It joins a robot's bend and twist axes and houses their mitre gears. Datum: the axes' crossing; y along the bend axis, tool toward −x, mm.

- Fork: free from y −47 to 49.
- Bend reducer at y 28: spigot 50, six M5 threads on 36, 4 mm dowel at x 19. Its fixed case, 68 across, starts at y 31.5; in its middle a screw head, 9.5 across, ends at y 28.75.
- Opposite bearing: 52 outside, y −32 to −39; its outer ring turns with the body and must stay tight when hot.
- Gears: 32 across, backs 26 from the datum; grease in and out by M6 ports.
- Twist shaft: two bearings 35 outside, x −30 to −50.
- Nose on x −57: eight M4 on 84. A gear ring, 60 outside, enters to x −54, with a 4 mm dowel 26 off the axis.
- Load: 39 N m; peaks 96 N m bending, 44 N m twisting.
- Light; 1,000 a year.

Two crossing bores and a flange in a light piece point to an A356 sand casting, with all seats finished on the mill.

The gear room is a 48 mm bore, open toward the bearing. Through it go the six M5 screws of the reducer, whose heads sink 5 mm into a 10 mm floor. The same side then takes the bearing, in a seat 0.035 mm tight. Aluminium outgrows steel by 52 × 0.000011 ≈ 0.0006 mm per degree, so the ring stays held to about 80 °C. A shoulder and a snap ring keep it in place.

Toward the tool, the twist bearings' bore and the gear ring's 60 mm seat are cut on one axis, because the gear runs true only if they agree. A circlip holds the bearings. The front spreads to a 92 mm ring for the nose's screws. Both dowels stand in slots that point at their axes, so the round seats alone do the centring.

The part in build123d (millimetres):

```python
"""Wrist body."""

import math
from collections import namedtuple
from build123d import *

DRAFT = 1.2  # degrees, from the parting of every casting
STOCK = 3  # on the machined faces of castings
SLIP = 0.02  # play of a dowel across its slot
SNUG = 0.01  # mean play of a pilot that centres a strain wave gear: JS6 on h6
LEAD_IN = 0.5
SLOT_ROOM = 2  # a dowel's slot is this much longer than the pin is thick
DRILL_POINT = 140
PITCH = {3: 0.5, 4: 0.7, 5: 0.8, 6: 1.0, 8: 1.25, 10: 1.5, 12: 1.75, 16: 2.0}
CLEAR = {3: 3.4, 4: 4.5, 5: 5.5, 6: 6.6, 8: 9, 10: 11, 12: 13.5, 16: 18}
CAP_HEAD = {3: 5.5, 4: 7, 5: 8.5, 6: 10, 8: 13, 10: 16, 12: 18, 16: 24}
WAYS = {"+X": (1, 0, 0), "-X": (-1, 0, 0), "+Y": (0, 1, 0), "-Y": (0, -1, 0), "+Z": (0, 0, 1), "-Z": (0, 0, -1)}
CUT, KEEP = Mode.SUBTRACT, Mode.INTERSECT
Bolts = namedtuple("Bolts", "circle count d start", defaults=(0,))


def facing(way, x=0, y=0, z=0):
    """A place on a face that looks that way."""
    return Plane((x, y, z), x_dir=WAYS["+Y" if "X" in way else "+X"], z_dir=WAYS[way]).location


def up(z):
    return Pos(0, 0, z)


def down(z):
    return facing("-Z", z=z)


def polar(r, angle):
    return r * math.cos(math.radians(angle)), r * math.sin(math.radians(angle))


def ring(place, bolts):
    return [place * Pos(*polar(bolts.circle / 2, bolts.start + 360 * k / bolts.count)) for k in range(bolts.count)]


def disc(d, u=0, v=0):
    return Face(Wire.make_circle(d / 2, Plane((u, v, 0))))


def closed(arcs):
    """The face inside arcs (start, middle, end) and corners (one point), joined by straight lines."""
    edges = []
    for this, following in zip(arcs, arcs[1:] + arcs[:1]):
        if len(this) == 3:
            edges.append(Edge.make_three_point_arc(*this))
        if (this[-1] - following[0]).length > 1e-6:
            edges.append(Edge.make_line(this[-1], following[0]))
    face = Face(Wire(edges))
    return face if face.normal_at().Z > 0 else closed([a[::-1] for a in arcs[::-1]])


def outline(*corners):
    """A polygon of corners (u, v) or (u, v, radius)."""
    points, arcs = [Vector(*c[:2]) for c in corners], []
    for k, (corner, p) in enumerate(zip(corners, points)):
        if len(corner) == 2 or not corner[2]:
            arcs.append([p])
            continue
        a, b = (points[k - 1] - p).normalized(), (points[(k + 1) % len(points)] - p).normalized()
        half, r = math.acos(a.dot(b)) / 2, corner[2]
        arcs.append([p + a * (r / math.tan(half)), p + (a + b).normalized() * (r / math.sin(half) - r), p + b * (r / math.tan(half))])
    return closed(arcs)


def span(u0, u1, v0, v1, r=0):
    return outline((u0, v0, r), (u1, v0, r), (u1, v1, r), (u0, v1, r))


def rect(w, h, r=0):
    return span(-w / 2, w / 2, -h / 2, h / 2, r)


def wrap(*circles):
    """The outline of a band laid anticlockwise round circles (u, v, radius); a negative radius is a hollow."""
    pairs = zip(circles, circles[1:] + circles[:1])
    normals = [math.degrees(math.atan2(b[1] - a[1], b[0] - a[0]) - math.acos((a[2] - b[2]) / math.dist(a[:2], b[:2]))) for a, b in pairs]
    arcs = []
    for k, (u, v, r) in enumerate(circles):
        turn = (normals[k] - normals[k - 1]) % 360 - 360 * (r < 0)
        arcs.append([Vector(u, v) + Vector(*polar(r, normals[k - 1] + turn * f)) for f in (0, 0.5, 1)])
    return closed(arcs)


def prism(face, z0, z1):
    """A sketch in (x, y), from z0 to z1."""
    return Solid.extrude(up(z0) * face, (0, 0, z1 - z0))


def drafted(face, z0, z1, edge=0, taper=DRAFT):
    """A sketch in (x, y) that narrows from z0 to z1, with its far edge rounded."""
    solid = Solid.extrude_taper(face, (0, 0, abs(z1 - z0)), taper)
    if edge:
        solid = solid.fillet(edge, solid.faces().sort_by(Axis.Z)[-1].edges())
    return up(z0) * (solid if z1 > z0 else solid.mirror(Plane.XY))


def drafted_y(face, y0, y1, edge=0, taper=DRAFT):
    """The same for a sketch in (x, z)."""
    return facing("-Y") * drafted(face, -y0, -y1, edge, taper)


def parted(face, near, far, edge=0, parting=0):
    """A sketch in (x, z), drafted both ways from the parting plane."""
    return drafted_y(face, parting, near, edge).fuse(drafted_y(face, parting, far, edge))


def revolved(*corners):
    """Corners (r, z) or (r, z, radius), turned about z."""
    return Solid.revolve(facing("-Y") * outline(*corners), 360, Axis.Z)


class Holes(namedtuple("Holes", "name places d depth kind sink through above fine", defaults=("drill", None, True, 0, None))):
    """Drilled, reamed or tapped holes. sink: a counterbore's (diameter, depth); above: metal over the place; fine: a pitch that isn't coarse."""

    @property
    def pitch(self):
        return self.fine or PITCH[self.d]

    @property
    def drill(self):
        return round(self.d - self.pitch, 1) if self.kind == "tap" else self.d - 0.2 * (self.kind == "ream")

    @property
    def drill_depth(self):
        return self.depth + (2.5 * self.pitch if self.kind == "tap" else 1.0 * (self.kind == "ream"))

    @property
    def heads(self):
        return [place * up(-self.sink[1] if self.sink else 0) for place in self.places]

    def solids(self):
        r, core = self.d / 2, self.drill / 2
        mouth = [(self.sink[0] / 2, self.above), (self.sink[0] / 2, -self.sink[1]), (r, -self.sink[1])] if self.sink else [(r, self.above)]
        tip = (0, -self.drill_depth - core / math.tan(math.radians(DRILL_POINT / 2)))
        end = [(0, -self.depth)] if self.through else [tip] if self.kind == "drill" else [(core, -self.depth), (core, -self.drill_depth), tip]
        hole = revolved((0, self.above), *mouth, (r, -self.depth), *end)
        return [place * hole for place in self.places]


def tapped(name, places, d, depth, through=False, sink=None, above=0, fine=None):
    return Holes(name, places, d, depth, "tap", sink, through, above, fine)


def cleared(name, places, d, depth, sunk=None, above=0):
    """Clearance holes for screws of size d; sunk: the depth of a counterbore for the head."""
    return Holes(name, places, CLEAR[d], depth, "drill", None if sunk is None else (math.ceil(CAP_HEAD[d] + 1), sunk), True, above)


class Seat(namedtuple("Seat", "name place d depth fit cored", defaults=(False, False))):
    """A round recess whose floor lies at the place. fit: finished to H7, or to the closer fit that is drawn into its diameter, with a lead-in; cored: cast in, less the stock."""

    def solids(self):
        r = self.d / 2
        mouth = [(r, self.depth - LEAD_IN), (r + LEAD_IN, self.depth)] if self.fit else [(r, self.depth)]
        return [self.place * revolved((0, 0), (r, 0), *mouth, (0, self.depth))]


class Undercut(namedtuple("Undercut", "name place d width mouth")):
    """A closed groove in a bore: its lower flank lies at the place, and the cutter comes in through the mouth's diameter."""

    def solids(self):
        return [self.place * prism(disc(self.d), 0, self.width)]


class Pocket(namedtuple("Pocket", "name place w h r depth")):
    """A milled pocket or slot whose floor lies at the place."""

    def solids(self):
        return [self.place * prism(rect(self.w, self.h, self.r), 0, self.depth)]


class Slot(Pocket):
    """A pocket whose flanks are finished to fit a pin."""


def dowel_slot(mouth, d, depth):
    """It holds its pin across, and leaves it room along x"""
    return Slot("dowel's slot", mouth * up(-depth), d + SLOT_ROOM, d + SLIP, (d + SLIP) / 2, depth)


def in_line(place, other=Location()):
    """The place, turned so that its x lies on the line from the other."""
    way = place.position - other.position
    return place * Rot(0, 0, math.degrees(math.atan2(way.Y, way.X)))


class Flat(namedtuple("Flat", "name place w h depth")):
    """A face milled in passes along w, which run out at both ends."""

    def solids(self):
        return [self.place * prism(rect(self.w, self.h), 0, self.depth)]


class Dowels(namedtuple("Dowels", "places d length")):
    """Pins that clock a joint: each lies half below its place and half above"""

    def holes(self, frame=Location(), side=up):
        return Holes("dowel", [frame * p * side(0) for p in self.places], self.d, self.length / 2 + 0.5, "ream", through=False)

    def slot(self, frame=Location(), side=up):
        """For a single pin beside a pilot: the slot points at the axis, so that the pilot alone centres the joint."""
        return dowel_slot(frame * in_line(self.places[0]) * side(0), self.d, self.length / 2 + 0.5)

    def pins(self, frame):
        return [frame * p * up(-self.length / 2) for p in self.places]

    def second(self, frame):
        """The place of a pair's diamond pin, whose room lies toward the round one."""
        return frame * in_line(self.places[1], self.places[0]) * up(-self.length / 2)


def machine(cuts):
    """Takes machined features off the part that is being built."""
    if cuts:
        add([solid for cut in cuts for solid in cut.solids()], mode=CUT)


BEARINGS = {"6803": (17, 26, 5), "6902": (15, 28, 7), "6003": (17, 35, 10), "6808": (40, 52, 7), "6810": (50, 65, 7), "RB3510": (35, 60, 10)}
Circlip = namedtuple("Circlip", "bore thick groove width back lug eye", defaults=(0, 0))  # the groove's diameter and width, then the ring's radial sizes


def circlip_groove(place, size):
    return Undercut("circlip groove", place, size.groove, size.width, size.bore)


FAR_SIDE, NEAR_SIDE = facing("+Y"), facing("-Y")  # both on the bend axis, z outward
BEND_OUTPUT_FACE = 28
BEND_OUTPUT_DIAMETER = 50
BEND_OUTPUT_BOLTS = Bolts(36, 6, 5, 30)
BEND_DOWEL = Dowels([Pos(19, 0, BEND_OUTPUT_FACE)], 4, 10)
WRIST_BEARING = 32
WRIST_BEARING_BORE, WRIST_CIRCLIP, WRIST_CIRCLIP_SEAT = 52 - 0.035, Circlip(52, 1.5, 53.2, 1.6, 2.3), NEAR_SIDE * up(WRIST_BEARING + BEARINGS["6808"][2])
TOOL_AXIS = facing("-X")
WRIST_NEAR, WRIST_FAR, WRIST_RING, WRIST_SHOULDER, WRIST_FACE = 44, 30, 92, 46, 57
NOSE_BOLTS = Bolts(84, 8, 4, 22.5)
TWIST_BORE, SPLINE_SEAT = 60, 54
SPLINE_DOWEL = Dowels([Pos(0, 26, SPLINE_SEAT)], 4, 10)  # the nose's clamp holds 90 N m by friction; the pin alone bears the peak of 44 at 135 MPa
TWIST_CIRCLIP, TWIST_CIRCLIP_SEAT = Circlip(35, 1.5, 37, 1.6, 3.4, 5.4, 2.5), TOOL_AXIS * up(50)
WRIST_BODY_SCREWS = cleared("bend reducer", ring(FAR_SIDE * down(18), BEND_OUTPUT_BOLTS), 5, 10, 5)
MITRE_NIPPLE, MITRE_OUTLET = (facing("+X", 35, y) for y in (-22, 8))
WRIST_CUTS = [
    Flat("bearing side", NEAR_SIDE * up(WRIST_NEAR) * Rot(0, 0, 90), 80, 88, STOCK), Seat("gear room", FAR_SIDE * down(18), 48, 18 + WRIST_NEAR),
    Seat("bearing seat", NEAR_SIDE * up(WRIST_BEARING), WRIST_BEARING_BORE, WRIST_NEAR - WRIST_BEARING, True), circlip_groove(WRIST_CIRCLIP_SEAT, WRIST_CIRCLIP), WRIST_BODY_SCREWS,
    Flat("reducer side", FAR_SIDE * up(WRIST_FAR) * Rot(0, 0, 90), 80, 90, STOCK), Seat("reducer pilot", FAR_SIDE * up(BEND_OUTPUT_FACE), BEND_OUTPUT_DIAMETER, 2, True),
    Seat("room for the end screw", FAR_SIDE * up(BEND_OUTPUT_FACE - 1.5), 14, 1.5), BEND_DOWEL.slot(FAR_SIDE), tapped("grease ports", [MITRE_NIPPLE, MITRE_OUTLET], 6, 11.5, True, (13, 0), 3),
    Flat("nose face", TOOL_AXIS * up(WRIST_FACE), 96, 96, STOCK), Seat("gear way", TOOL_AXIS * up(15), 33, WRIST_FACE - 15),
    Seat("spline seat", TOOL_AXIS * up(SPLINE_SEAT), TWIST_BORE + SNUG, WRIST_FACE - SPLINE_SEAT, True),
    Seat("twist bearings", TOOL_AXIS * up(30), 35 + SNUG, SPLINE_SEAT - 30, True), circlip_groove(TWIST_CIRCLIP_SEAT, TWIST_CIRCLIP),
    tapped("nose", ring(TOOL_AXIS * up(WRIST_FACE), NOSE_BOLTS), 4, 12, True), SPLINE_DOWEL.slot(TOOL_AXIS)]


def wrist_body_casting():
    with BuildPart() as casting:
        add(parted(wrap((0, 0, 37), (-42, 21, 11), (-42, -21, 11)), -WRIST_NEAR - STOCK, WRIST_FAR + STOCK, 8))
        add(TOOL_AXIS * revolved((0, -60), (70, -60), (70, 11), (38, WRIST_SHOULDER - 3, 2), (38, WRIST_FACE), (0, WRIST_FACE)), mode=KEEP)
        add(TOOL_AXIS * prism(disc(WRIST_RING), WRIST_SHOULDER - 1, WRIST_FACE + 2 * STOCK) & parted(span(-WRIST_FACE - STOCK, 0.8 - WRIST_SHOULDER, -60, 60), -50, 50))
        add(drafted_y(disc(42), -WRIST_NEAR - STOCK, 14, 4, 2), mode=CUT)
    return casting.part


blank = wrist_body_casting()
cuts = WRIST_CUTS

with BuildPart() as piece:
    add(blank)
    machine(cuts)

result = piece.part
```
